Four guide blocks run on two rails under a fixed cover, and this piece joins them to the work table above it, once per machine, 200 a year. From the middle of the blocks' top faces, the blocks are centred 25 mm along and 30 mm across, each with M3 threads at ±10 and ±12.5 mm, 4.6 mm deep. The cover is 120 mm wide; a 13 mm gap under each edge runs from 2 mm below the datum to 11 mm above it, and the cover's top is at 20 mm. The table's underside lies at 33 mm, with M5 screws ±37.5 mm along and ±67 mm across. A belt clamp hangs on two M4 screws ±8 mm along the middle, and a home flag takes two M3 screws in the front end, 23 and 30 mm to the left of the middle as seen from the front, at height 4. Stops allow 96 mm of length. It carries 108 N, with 126 N from the belt.

The load has to leave from under the cover sideways, so the section is a shallow U: a plate that passes through both gaps, and a riser outside each edge. It is milled from a 6061-T6 block in three set-ups, the last for the flag's threads in the end.

The plate is 8 mm thick and has 3 mm to the cover's edge above and 2 mm to the bed's lip below. The risers stand 62 to 72 mm from the middle, 2 mm clear of the cover, and reach 33 mm. Their 10 mm width leaves 2.5 mm beside each M5 thread.

Bending is slight. With 54 N on each riser, 24.5 mm outside the outer screws, a section of 92 x 8 mm sees 54 x 24.5 / 981 = 1.3 MPa. The length of 92 mm covers the blocks and stays inside the stops.

Sixteen M3 button screws sit 1.5 mm deep, so an M3 x 10 enters its block by 3.5 mm and cannot bottom.

CAD program (FreeCAD, mm):

```python
"""Y carriage. Z = 0 is the rails' seat, 16 mm below the blocks' top faces; x runs to the back and y to the left."""

import FreeCAD as App
import Part
from FreeCAD import Vector

PITCH = {2: 0.4, 2.5: 0.45, 3: 0.5, 4: 0.7, 5: 0.8, 6: 1, 8: 1.25}
CLEAR = {2.5: 2.9, 3: 3.4, 4: 4.5, 5: 5.5, 6: 6.6}
HEAD_BORE = {3: 6.2, 4: 7.6, 5: 9.5, 6: 11}
BLOCK_H = 16
BLOCK_HOLES = (10, 12.5)
CARRIAGE_T = 8
CARRIAGE_TOP = BLOCK_H + CARRIAGE_T
BLOCK_SEAT = 1.5
CLAMP_SCREW_U = 8
FLAG_SCREWS = (23, 30)
RAILS_V = dict(X=(-30, 30), Y=(-30, 30), Z=(-14,))
BLOCK_U = dict(X=25, Y=25, Z=22)
CARRIAGE_U = {a: u + 21 for a, u in BLOCK_U.items()}
BELT_V = dict(X=0, Y=0, Z=15)
HOME = dict(X=-1, Y=-1, Z=1)
Y_RISER, Y_RISER_H, TABLE_SCREW_U = (62, 72), 49, 37.5
UP = Vector(0, 0, 1)
RIGHT = Vector(1, 0, 0)


def pm(half, middle=0):
    return middle - half, middle + half


def on(normal, x, y, z):
    """Places on a face with this outward normal; a coordinate with several values makes a pattern."""
    xs, ys, zs = [v if isinstance(v, (list, tuple)) else [v] for v in (x, y, z)]
    turn = App.Rotation(UP, normal)
    return [App.Placement(Vector(a, b, c), turn) for a in xs for b in ys for c in zs]


def within(frame, places):
    return [frame * p for p in places]


def symmetric(points):
    """An outline from its half on the positive side of the first coordinate."""
    return [*points, *[(-a, b) for a, b in reversed(points)]]


def prism(span, points):
    """A solid along x with an outline of (y, z) corners."""
    corners = [Vector(span[0], y, z) for y, z in points]
    face = Part.Face(Part.makePolygon(corners + corners[:1]))
    return face.extrude(Vector(span[1] - span[0], 0, 0))


def holes(shape, places, d, depth):
    return shape.cut([Part.makeCylinder(d / 2, depth, p.Base, p.Rotation.multVec(Vector(0, 0, -1))) for p in places])


def tapped(shape, places, m, depth):
    """Blind threads, with the tap drill three pitches deeper."""
    shape = holes(shape, places, m, depth)
    return holes(shape, places, m - PITCH[m], depth + 3 * PITCH[m])


def counterbored(shape, places, m, head_depth, depth):
    shape = holes(shape, places, CLEAR[m], depth)
    return holes(shape, places, HEAD_BORE[m], head_depth)


def block_screws(axis, z):
    return [s for u in pm(BLOCK_U[axis]) for v in RAILS_V[axis] for s in on(UP, pm(BLOCK_HOLES[0], u), pm(BLOCK_HOLES[1], v), z)]


def flag_place(axis):
    turn = App.Placement(Vector(0, 0, 0), App.Rotation(UP, 90 - 90 * HOME[axis]))
    return turn * App.Placement(Vector(CARRIAGE_U[axis], 0, BLOCK_H + CARRIAGE_T / 2), App.Rotation())


def carriage(axis, riser, height):
    """A plate on the guide blocks, with a riser at each side that passes the cover."""
    shape = prism(pm(CARRIAGE_U[axis]), symmetric([(riser[1], BLOCK_H), (riser[1], height), (riser[0], height), (riser[0], CARRIAGE_TOP)]))
    shape = counterbored(shape, block_screws(axis, CARRIAGE_TOP), 3, BLOCK_SEAT, CARRIAGE_T)
    shape = holes(shape, on(UP, pm(CLAMP_SCREW_U), BELT_V[axis], CARRIAGE_TOP), CLEAR[4], CARRIAGE_T)
    return tapped(shape, within(flag_place(axis), on(RIGHT, 0, [-v for v in FLAG_SCREWS], 0)), 3, 5.5)


p = carriage("Y", Y_RISER, Y_RISER_H)
p = tapped(p, on(UP, pm(TABLE_SCREW_U), pm(sum(Y_RISER) / 2), Y_RISER_H), 5, 13)

result = p
Part.show(result)
```
